Between a meter's circuit board and its LCD sit a light guide and two rubbery connector strips. This part holds them in line.

Datum: board face z = 0, display centre x = y = 0.

- LCD: rear plate 40 x 30 mm, its back at z = 4.3; front plate 40 x 36 mm, its back at z = 5.6.
- Strips: 36 x 2.4 mm, at y = ±16.6, squeezed between board and front plate.
- Light guide: 38 x 27 x 2.5 mm with a 0.15 mm film on top, directly behind the LCD. A moulding stub, 5 mm wide and up to 0.5 mm long, stands on its +x edge.
- Two lamps on the board at (-18, ±6) each need a clear 2.4 x 4.4 mm.
- Board: 1.6 mm thick, 2.3 mm holes at (-20, -16) and (20, 16).
- Case ribs leave 43.4 x 39.8 mm up to z = 5.1, and 40.4 x 36.4 mm beyond.
- It should reflect stray light forwards.
- 50,000 a year.

Everything here is location, with little load, so one white ABS injection moulding does it, and the colour returns stray light to the guide.

The frame is 43 x 39.4 mm, 0.2 mm clear of the case ribs a side, and 5 mm high. That is 0.1 mm short of the ribs' step and 0.6 mm short of the front plate.

It is stepped. A shallow pocket, 40.4 mm wide, takes the LCD's rear plate. Below it a pocket 2.7 mm deep takes guide and film with 0.05 mm to spare, over a 1.4 mm floor. A notch at +x clears the guide's stub.

Only the strips should press on the glass, so the shallow pocket's floor is at z = 4.1, 0.2 mm behind the rear plate. At z = 4.3 it would touch the plate with no gap, and a frame moulded slightly high would pinch the glass against the case. Should the frame shift forwards, the ribs' step stops it after 0.1 mm, with 0.1 mm still left at the glass.

Two through slots, 36.8 x 2.9 mm, keep the strips upright and leave them room to bulge. Two windows in the floor let the lamps shine into the guide.

Pegs of 2 mm, placed diagonally, drop into the board's holes and line the strips up with its pads.

CAD program (CadQuery, mm):

```python
"""Display frame. Here the board's face is at z = 7.6, not at 0."""

import math
import cadquery as cq

HALF = 16.5
WALL = 2
PLAY = 0.2
CEILING = HALF - WALL
BOARD_Z, BOARD_T = 6, 1.6
BOARD_TOP = BOARD_Z + BOARD_T
LCD = (40, 36)
GLASS_T = 1.3
LCD_Z = CEILING - 2 * GLASS_T
STRIP = (36, 2.4)
STRIP_Y = 16.6
GUIDE = (38, 27)
GUIDE_Z = 9
BACKLIGHTS = [(-18, -6), (-18, 6)]
FRAME, FRAME_Z, FRAME_PEGS = (43, 39.4), LCD_Z + 0.7, [(-20, -16), (20, 16)]
GATE_W = 5
GATE_ROOM = 0.55


def tan(degrees):
    return math.tan(math.radians(degrees))


def rib(size, root, tip, x=0, y=0):
    """A drafted rib, pointing down, that has its outline at the tip."""
    spread = 2 * (root - tip) * tan(0.6)
    plane = cq.Plane(origin=(x, y, root), xDir=(1, 0, 0), normal=(0, 0, -1))
    return cq.Workplane(plane).rect(size[0] + spread, size[1] + spread).extrude(root - tip, taper=0.6)


part = (
    cq.Workplane("XY", origin=(0, 0, BOARD_TOP))
    .placeSketch(cq.Sketch().rect(*FRAME).vertices().fillet(1.5))
    .extrude(FRAME_Z - BOARD_TOP, taper=0.6)
)
pegs = (
    cq.Workplane("XY", origin=(0, 0, BOARD_TOP))
    .pushPoints(FRAME_PEGS)
    .circle(1)
    .extrude(BOARD_Z - 0.4 - BOARD_TOP)
)
part = part.union(pegs)

for (w, h), z in ((LCD, LCD_Z - PLAY), (GUIDE, GUIDE_Z)):  # the frame stays clear of the glass
    part = part.cut(rib((w + 2 * PLAY, h + 2 * PLAY), HALF, z))
for s in (-1, 1):
    part = part.cut(rib((STRIP[0] + 0.8, STRIP[1] + 0.5), LCD_Z, BOARD_TOP, y=s * STRIP_Y))
part = part.cut(cq.Workplane("XY").pushPoints(BACKLIGHTS).rect(2.4, 4.4).extrude(HALF))
part = part.cut(rib((2 * GATE_ROOM, GATE_W + 2), HALF, GUIDE_Z, x=GUIDE[0] / 2 + PLAY))

result = part
```
